This is the beam of a drone's front arm, between the folding hinge and the motor mount, 240 a year, and the arm's wires run inside it. Measured from the hinge's collar, a 22.8 mm spigot reaches 45 mm into it, with upright cross holes for 2.4 mm blind rivets at 14 and 34 mm; at the other end it enters a 26.2 mm sleeve, 40 mm deep, and stops against the mount at 286 mm, with level rivet holes at 256 and 272 mm. The rotor pulls up with 75 N at 334 mm, the arm works outdoors in rain and sun, every gram counts, and the shop has no carbon laminate.

Both joints are bonded, so I leave 0.1 mm of glue all round: 26 mm outside, 23 mm inside. That makes a 1.5 mm wall, and the tube is sawn to 286 mm from stock.

The moment is greatest at the first rivet, 75 x 320 = 24 N m. With both holes taken out of the section, and without help from the spigot, that is 41 MPa. Where the spigot ends, the plain tube sees 32 MPa.

An aluminium tube of this size would weigh 89 g and a phenolic one weighs 47 g with its lacquer, so I choose phenolic. It is much softer: at 8 GPa the tip rises about 8 mm at full thrust, and the arm's vibration has to be tested. It is also much weaker: cloth-based phenolic tears at some 60 to 80 MPa when dry, so 41 MPa leaves a factor of only 1.5 to 2. Before any arm flies, a lacquered and soaked sample, glued and riveted to its hinge socket, must hold 1.5 times full thrust, 113 N at the motor.

Bare phenolic takes up water and weathers in the sun, so after drilling the tube is lacquered inside and out with black two-pack polyurethane, 0.05 mm thick, which adds 2 g. The glued faces are masked, 44 mm deep inside at the hinge and 39 mm long outside at the motor: the lacquer then runs 1 mm into each joint and leaves no bare strip. The 2.55 mm drill clears the holes of lacquer; at assembly, glue seals them and the sawn ends.

The rivets back up the glue and fix the angle between hinge and motor. One jig therefore drills both ends, 2.55 mm right through, the root pair upright and the motor pair level.

The model, in build123d:

```python
"""Arm tube, along x. The origin is on the arm's axis at the motor, 334 mm from the hinge's collar.
x points away from the hinge, and z toward the motor, which hangs below the arm."""

from build123d import *

HINGE_TO_MOTOR = 365
TUBE_D, TUBE_WALL = 26, 1.5
SOCKET_L = 23
COLLAR_L = 8
ROOT_RIVET_X = (45, 65)
MOUNT_X = (-48, 44)
RIVET_X, RIVET_HOLE = (-62, -78), 2.55  # for 2.4 mm blind rivets, ISO 15977
TUBE_L = HINGE_TO_MOTOR - SOCKET_L - COLLAR_L + MOUNT_X[0]
NX = (-1, 0, 0)
PY = (0, 1, 0)
UP = (0, 0, 1)
CUT = Mode.SUBTRACT


def rod(at, along, d, length, mode=Mode.ADD, to=None):
    """A cylinder, or a cone that ends at the diameter `to`."""
    plane = Plane(at, z_dir=along)
    add(Solid.make_cone(d / 2, to / 2, length, plane) if to else Solid.make_cylinder(d / 2, length, plane), mode=mode)


def hole(at, along, d, depth):
    rod(at, along, d, depth, CUT)


def spot(frame, *point):
    return tuple((frame * Pos(*point)).position)


def way(frame, direction):
    return tuple(Vector(spot(frame, *direction)) - frame.position)


def tube_rivets(roll):
    """Where each cross hole enters the tube, and its way. The rivets at both ends set the rotor's lean."""
    across = Vector(way(Rot(roll, 0, 0), UP))
    return ([((x, -TUBE_D / 2, 0), PY) for x in RIVET_X]
            + [(tuple(Vector(x - HINGE_TO_MOTOR, 0, 0) - across * TUBE_D / 2), tuple(across)) for x in ROOT_RIVET_X])


roll = 0

# Drawn without its 0.05 mm of lacquer, which goes on after drilling, all but the glued faces
with BuildPart() as tube:
    rod((MOUNT_X[0], 0, 0), NX, TUBE_D, TUBE_L)
    hole((MOUNT_X[0], 0, 0), NX, TUBE_D - 2 * TUBE_WALL, TUBE_L)
    for start, along in tube_rivets(roll):
        hole(Vector(start) - Vector(along), along, RIVET_HOLE, TUBE_D + 2)

result = tube.part
```
